Design the wheel for a counterweight rope. The wire rope is 2 mm thick, and its two falls must hang 40 mm apart, centre to centre. Each pulls 127 N.

The wheel turns on a fixed 6 mm steel pin in a slot 11 mm wide. The slot's floor is 23 mm below the pin's axis. The rope moves 442 mm from end to end, by hand, a few times an hour. It goes slack for a moment if the arm is jerked, and must not jump off. Nobody will oil the wheel once it is in. One per machine, 200 machines a year.

The falls' spacing sets the rope's centre at a radius of 20 mm, so the groove's bottom is at 19. The groove is a right-angled V with its root rounded to 1.6 mm. The rope's own radius is 1, so it lies on the root and isn't pinched.

The rim stands at 22 mm, 1 mm above the top of the rope, which helps keep a slack rope in. It also leaves 1 mm to the slot's floor.

Speed and use are low: full travel is 442 / (2π × 20) = 3.5 turns. A plain bore will do, 6.1 mm on the 6 mm pin. At 10 mm wide the wheel has 0.5 mm each side in the slot, and the pin's pressure is 254 / (6 × 10) = 4.2 MPa.

I turn it from free-cutting brass, which runs on steel without oil at such a load. It needs no finish.

The part in OpenSCAD (millimetres):

```openscad
// Sheave.

$fn = 96;

ROPE_D = 2;
ROPE_R = 20;
SHEAVE_D = 44;
SHEAVE_SLOT = 11;
ROLLER_BORE = 6.1;
GROOVE_R = 1.6;

r = SHEAVE_D / 2;
half = (SHEAVE_SLOT - 1) / 2;
root = ROPE_R - ROPE_D / 2 - GROOVE_R * (sqrt(2) - 1);
groove_x = ROPE_R - ROPE_D / 2 + GROOVE_R;

rotate_extrude()
    polygon(concat(
        [
            [ROLLER_BORE / 2, -half],
            [r, -half],
            [r, root - r]
        ],
        // groove bottom, tangent to both 45 degree flanks
        [for (a = [225 : -5 : 135])
            [groove_x + GROOVE_R * cos(a), GROOVE_R * sin(a)]],
        [
            [r, r - root],
            [r, half],
            [ROLLER_BORE / 2, half]
        ]
    ));
```
